- One of two like pieces that together seal a motor's power leads where they leave its rear cover.
- Two sleeves, 5.3 mm in diameter, run side by side, 6 mm apart. Their contacts are already crimped on. These pass the slots in the cover and the plate, but not a closed hole that fits a sleeve tightly.
- Datum: floor of the recess in the cover. The recess is a round-ended slot, 24 × 13 mm and 1.7 mm deep; below it a 21 × 10 mm slot goes 3.8 mm further to the inside.
- A 2 mm steel plate with a 15 × 9 mm slot is screwed down over the recess and presses on the pieces. Its cut edge must not chafe the sleeves.
- Dust and splashes outside, up to 90 °C.
- 8,000 a year.

Because the contacts cannot pass a closed hole that grips a sleeve, the joint between the pieces runs through the centres of both sleeves. Each piece is then laid against them from its own side, and one mould makes both.

I mould it in NBR, which stands oil and this heat. The mould parts under the lip, the widest section, so nothing is undercut.

Sealing comes from three small squeezes. The holes are 5 mm for 5.3 mm sleeves. The body is 21.1 × 10.1 mm in its 21 × 10 mm slot. The lip is 2 mm thick in a recess of 1.7 mm, so the plate presses it by 0.3 mm. The lip's outline is 0.4 mm smaller than the recess, which gives the rubber somewhere to go.

A collar of 14.6 × 8.6 mm rises through the plate's slot and keeps its edge off the sleeves. The lower end is chamfered by 0.5 mm to find the slot.

CAD program (build123d, mm):

```python
"""Power grommet. One of two like halves, which part along both sleeves. The lip lies on z = 0."""

from build123d import *

LEAD_IN = 0.5
COVER_FLOOR, COVER_BOSS = 3.5, 2
GROMMET_SLOT = (21, 10)
GROMMET_SEAT = (24, 13)
GROMMET_SEAT_DEPTH = 1.7
GROMMET_LIP_T, GROMMET_SQUEEZE, GROMMET_PLAY, GROMMET_HOLE = 2, 0.1, 0.4, 5
LEAD_PLATE = (41, 14, 2)
LEAD_PLATE_WAY = (15, 9)
SLEEVE_OFFSET = 3

with BuildPart() as grommet:
    with BuildSketch():
        SlotOverall(*(size - GROMMET_PLAY for size in GROMMET_SEAT))
    extrude(amount=GROMMET_LIP_T)
    with BuildSketch():  # the collar lines the plate's hole
        SlotOverall(*(size - GROMMET_PLAY for size in LEAD_PLATE_WAY))
    extrude(amount=GROMMET_LIP_T + LEAD_PLATE[2])
    with BuildSketch():
        SlotOverall(*(size + GROMMET_SQUEEZE for size in GROMMET_SLOT))
    extrude(amount=GROMMET_SEAT_DEPTH - COVER_BOSS - COVER_FLOOR)
    chamfer(grommet.edges().group_by(Axis.Z)[0], LEAD_IN)
    with GridLocations(2 * SLEEVE_OFFSET, 0, 2, 1):
        Hole(GROMMET_HOLE / 2)
    split(bisect_by=Plane.XZ)

result = grommet.part
```
